- Splits couplant water from one valve to three tube fittings on a weld scanner: two in use, one spare.
- Datum: fixing screw axis on the rail's side face; x away from the rail, y along it, z up.
- Rail: 30 mm profile, slot 8.2 mm wide along y at z = 0. M6 slot nut, 16 mm long, thread starting 1 mm behind the face. Fixing screw: M6 × 25 with a 10 mm head.
- Valve: G1/8 male, 6 mm long, entering along x. Its body is 15 mm square, with a 25 mm knob on top, 9.5 mm out from the thread's shoulder. The knob pulls off.
- Fittings: M5 banjo elbows, 4.5 mm of thread, foot 8.4 mm across, screwed down from above.
- Room: x to 30, y from −12 to 50, z from −12 to 18.
- Pressure: 4.5 bar. The hose may tug at the valve.
- 60 a year.

All the water ways can be straight drillings that cross inside one block, so I mill it from 6061-T6, 29 × 56 × 23 mm with the 2 mm tongue on its rail face.

The valve port is at y = 36, z = 6. Its 4.2 mm bore runs in past x = 9. A second bore along y and a third along x link it to three M5 ports on top, at (9, 36), (9, 15) and (18, 15). The two open ends of these bores are threaded M5 for set screws. The ports at y = 15 stand 9 mm apart, so the 8.4 mm feet clear each other, and all three stay clear of the valve's knob. The knob reaches 12.5 − 9.5 = 3 mm back over the block and would strike it as the valve turns, so the valve is screwed in with its knob off.

The fixing screw's head sits in an 11 mm recess on a seat at x = 18. That leaves 25 − 18 = 7 mm past the rail's face, 6 mm of it in the nut's thread.

A single screw would let the block swing when the hose is tugged. So an 8 mm tongue, 37 mm long, runs in the rail's slot beyond the nut.

The model, in build123d:

```python
"""Manifold. Its face on the rail is x = 0, with the screw at the origin."""

from build123d import *

X, Y, Z = Vector(1, 0, 0), Vector(0, 1, 0), Vector(0, 0, 1)
BASE = (Align.CENTER, Align.CENTER, Align.MIN)
CLEAR = {2.5: 2.9, 3: 3.4, 4: 4.5, 5: 5.5, 6: 6.6}
TONGUE, TONGUE_HIGH = 8, 2
NUT_LENGTH = 16
MANIFOLD_W, MANIFOLD_Y, MANIFOLD_Z, MANIFOLD_SEAT, MANIFOLD_RECESS = 27, (-9, 47), (-8, 15), 18, 11
GALLERY_D, GALLERY_Z, GALLERY_PAST, VALVE_Y = 4.2, 6, 3.5, 36
ELBOWS = [(9, 15), (18, 15), (9, 36)]
G18 = 9.728


def drilled(at, into, d, depth):
    with Locations(Plane(Vector(at), z_dir=into)):
        Cylinder(d / 2, depth, align=BASE, mode=Mode.SUBTRACT)


def block(xs, ys, zs, mode=Mode.ADD):
    with Locations(Vector(*[sum(v) / 2 for v in (xs, ys, zs)])):
        Box(*[abs(v[1] - v[0]) for v in (xs, ys, zs)], mode=mode)


far, top = MANIFOLD_Y[1], MANIFOLD_Z[1]
with BuildPart() as manifold:
    block((0, MANIFOLD_W), MANIFOLD_Y, MANIFOLD_Z)
    block((-TONGUE_HIGH, 0), (NUT_LENGTH / 2 + 2, far), (-TONGUE / 2, TONGUE / 2))
    drilled((0, 0, 0), X, CLEAR[6], MANIFOLD_W)
    drilled((MANIFOLD_SEAT, 0, 0), X, MANIFOLD_RECESS, MANIFOLD_W)
    x, y = ELBOWS[0]
    for mouth, into, depth in (((MANIFOLD_W, y, GALLERY_Z), -X, MANIFOLD_W - x), ((x, far, GALLERY_Z), -Y, far - y)):
        drilled(mouth, into, GALLERY_D, depth + GALLERY_PAST)
        drilled(mouth, into, 5, 6.3)
    drilled((MANIFOLD_W, VALVE_Y, GALLERY_Z), -X, G18, 7.5)
    drilled((MANIFOLD_W, VALVE_Y, GALLERY_Z), -X, 8.8, 10)
    drilled((MANIFOLD_W, VALVE_Y, GALLERY_Z), -X, GALLERY_D, MANIFOLD_W - x + GALLERY_PAST)
    for x, y in ELBOWS:
        drilled((x, y, top), -Z, 5, 5.7)
        drilled((x, y, top), -Z, GALLERY_D, top - GALLERY_Z)

result = manifold.part
```
